A ball screw lifts a robot's column. This part ties the screw's nut to the column. Datum: the column's flat front face, its centre line, and the level of the nut flange's seat.

- Screw axis 47.5 mm in front of the face. The nut has a 40 mm body, 48 mm long, pushed in from below, and a flange with six M6 holes on a 51 mm circle, at 0, 45, 135, 180, 225 and 315°.
- The column's front wall is 12 mm thick aluminium within 34 mm of the centre line. It can't be reached from inside.
- Peak force 8 kN upward from the screw, 1.1 kN at rest.
- At the top of travel, the part's upper face meets two rubber buffers of 20 mm, 30 mm to each side and 65.5 mm from the column.
- Inductive switches look at its side from 44 mm off centre, and see metal within 4 mm.
- 300 a year.

The switches fix the width: 84 mm leaves a 2 mm gap. The buffers fix the depth: at 78.5 mm both land wholly on the top face, and 11 mm of wall stays outside the nut's bore. A plain block of 6061 then does everything, sawn from bar, faced, drilled and bored.

Four M8 screws run through its whole depth into the column's front wall, at 28 mm to each side. There they pass the 40 mm bore with 3.5 mm of metal between, and still stay within the 12 mm wall's width.

Pushed up at 47.5 mm from the column, the block wants to open at its lower edge. With screws at 19 and 34 mm of its 42 mm height, 8 kN pulls each lower one with about 7.4 kN, well within an M8's preload.

The lower pair can't sit deeper: the nut's M6 holes are drilled 13 mm up from below, and the M8 holes begin at 14.5.

The model, in build123d:

```python
"""Nut block. The origin lies on the column's axis, 62.5 mm behind its front face, level with the nut flange's seat; the screw stands toward -y."""

import math
from build123d import *

PITCH = {3: 0.5, 4: 0.7, 5: 0.8, 6: 1, 8: 1.25, 10: 1.5, 12: 1.75, 16: 2}
TAP_DRILL = {3: 2.5, 4: 3.3, 5: 4.2, 6: 5, 8: 6.8, 10: 8.5, 12: 10.2, 16: 14}
CLEARANCE = {3: 3.4, 4: 4.5, 5: 5.5, 6: 6.6, 8: 9, 10: 11, 12: 13.5}
RUN_OUT = 3  # pitches that a blind hole is drilled past its thread
COLUMN = 125
SCREW_Y = -110
NUT_D = 40
NUT_CIRCLE = 51
NUT_ANGLES = (0, 45, 135, 180, 225, 315)
NUT_BLOCK, NUT_BLOCK_SCREWS, NUT_THREAD = (84, 78.5, 42), (28, (19, 34)), 10
DOWN = (Align.CENTER, Align.CENTER, Align.MAX)


def R(radius):
    """A corner that is rounded."""
    return "round", radius


def polar(radius, angle):
    return radius * math.cos(math.radians(angle)), radius * math.sin(math.radians(angle))


def corners(x, y, at=(0, 0)):
    return [(at[0] + a * x, at[1] + b * y) for a, b in ((1, 1), (-1, 1), (-1, -1), (1, -1))]


def eased(before, corner, after, how):
    """The points that take a corner's place: itself, a chamfer's ends, or an arc's ends and middle."""
    if how is None:
        return [corner]
    u, v = (before - corner).normalized(), (after - corner).normalized()
    if how[0] == "chamfer":
        return [corner + u * how[1], corner + v * how[1]]
    half = math.radians(u.get_angle(v)) / 2
    middle = corner + (u + v).normalized() * (how[1] / math.sin(half) - how[1])
    return [corner + u * (how[1] / math.tan(half)), middle, corner + v * (how[1] / math.tan(half))]


def outline(points, plane=Plane.XY):
    """The face within corners (x, y) or (x, y, R(..))."""
    spots, edges = [Vector(p[0], p[1]) for p in points], []
    runs = [eased(spots[k - 1], spots[k], spots[(k + 1) % len(spots)], p[2] if len(p) > 2 else None) for k, p in enumerate(points)]
    for run, following in zip(runs, runs[1:] + runs[:1]):
        if len(run) > 1:
            edges.append(Edge.make_three_point_arc(*run) if len(run) == 3 else Edge.make_line(*run))
        if (run[-1] - following[0]).length > 1e-6:
            edges.append(Edge.make_line(run[-1], following[0]))
    return plane * Face(Wire(edges))


def on(spots, z=0, under=False):
    """Places on a level face, looking up or down."""
    return [Pos(x, y, z) * Rot(180 * under, 0, 0) for x, y in spots]


def drill(places, diameter, depth):
    with Locations(*places):
        Cylinder(diameter / 2, depth, align=DOWN, mode=Mode.SUBTRACT)


def tap(places, size, depth, blind=True):
    drill(places, size, depth)
    if blind:
        drill(places, TAP_DRILL[size], depth + RUN_OUT * PITCH[size])


def block(size, at=(0, 0, 0), radius=0, mode=Mode.ADD):
    """A box that stands on its place, with round upright edges if it has a radius."""
    extrude(outline([(*p, R(radius) if radius else None) for p in corners(size[0] / 2, size[1] / 2, at)], Plane.XY.offset(at[2])), amount=size[2], dir=(0, 0, 1), mode=mode)


def nut_block_spots():
    return [(side * NUT_BLOCK_SCREWS[0], z) for side in (1, -1) for z in NUT_BLOCK_SCREWS[1]]


def nut_holes():
    return [(x, SCREW_Y + y) for x, y in (polar(NUT_CIRCLE / 2, a) for a in NUT_ANGLES)]


def nut_block_holes():
    return [Pos(x, -COLUMN / 2 - NUT_BLOCK[1], z) * Rot(90, 0, 0) for x, z in nut_block_spots()]


with BuildPart() as bracket:
    block(NUT_BLOCK, (0, -COLUMN / 2 - NUT_BLOCK[1] / 2, 0))
    drill(on([(0, SCREW_Y)], NUT_BLOCK[2]), NUT_D, NUT_BLOCK[2])
    tap(on(nut_holes(), under=True), 6, NUT_THREAD)
    drill(nut_block_holes(), CLEARANCE[8], NUT_BLOCK[1])

result = bracket.part
```
